Please draw the mounting rail for a row of 24 terminal blocks in a control cabinet. The blocks' feet are made for the EN 60715 profile TH 35-7.5: 35 mm over the lips, 27 mm over the trough, 7.5 mm high and 1 mm thick. Hooks reach up to 1.5 mm under both lips, so the lips must be free along their whole length.

The row takes 197 mm, and end parts need another 45 mm; the cabinet has 250 mm for the rail. It is screwed through its trough to a plate with M5 holes on a 25 mm grid, and those screws also earth it. Each block may pull upward with 5 N, so 120 N for the row. The air is dry, from -25 to +55 °C. We need 100,000 a year.

The profile is given, so what remains is how to make it and how to fix it. One constant section at 100,000 a year suits roll forming: DC01 coil, 1 mm thick, is punched flat, formed, cut to 250 mm and zinc plated. Plating after cutting also covers the cut ends, and the zinc keeps the screw contacts clean enough to earth through. The inner radii are 0.8 mm, which mild steel of this thickness bends without trouble.

Nine slots sit on the middle line, at 25 mm pitch from 25 to 225 mm. They are 5.3 mm wide to pass an M5 screw and 15 mm long along the rail, so the row can shift by 5 mm either way. The trough's floor is flat over 23.4 mm, so the slots stay about 9 mm clear of the bends and don't distort in forming. The 120 N of lift is spread over up to nine screws, some 13 N each.

The model, in OpenSCAD:

```openscad
// Rail.

$fn = 96;

RAIL_W = 35;
RAIL_TROUGH = 27;
RAIL_H = 7.5;
RAIL_T = 1;
RAIL_R = 0.8;
RAIL_L = 250;  // leaves room for the fitter's end cover and two end clamps
FIXING_SLOT = [15, 5.3];
FIXING_PITCH = 25;
FIXINGS = [FIXING_PITCH : FIXING_PITCH : RAIL_L - FIXING_PITCH];
eps = 0.01;

function arc(centre, r, from, to, steps = $fn / 4) =
    [for (i = [0 : steps])
        let (a = from + (to - from) * i / steps)
        centre + r * [cos(a), sin(a)]];

// Half of the bent strip's section, from the middle of the trough to the lip
module rail_half() {
    outer = RAIL_R + RAIL_T;
    low = [RAIL_TROUGH / 2 - outer, outer];
    high = [RAIL_TROUGH / 2 + RAIL_R, RAIL_H - outer];

    polygon(concat(
        [[0, 0]],
        arc(low, outer, -90, 0),
        arc(high, RAIL_R, 180, 90),
        [[RAIL_W / 2, RAIL_H - RAIL_T], [RAIL_W / 2, RAIL_H]],
        arc(high, outer, 90, 180),
        arc(low, RAIL_R, 0, -90),
        [[0, RAIL_T]]
    ));
}

// Slot along y, size = [overall length, width]
module slot(size) {
    hull()
        for (side = [-1, 1])
            translate([0, side * (size[0] - size[1]) / 2])
                circle(d = size[1]);
}

difference() {
    translate([0, RAIL_L, 0])
        rotate([90, 0, 0])
            linear_extrude(height = RAIL_L)
                union() {
                    rail_half();
                    mirror([1, 0]) rail_half();
                }

    for (y = FIXINGS)
        translate([0, y, -eps])
            linear_extrude(height = RAIL_T + 2 * eps)
                slot(FIXING_SLOT);
}
```
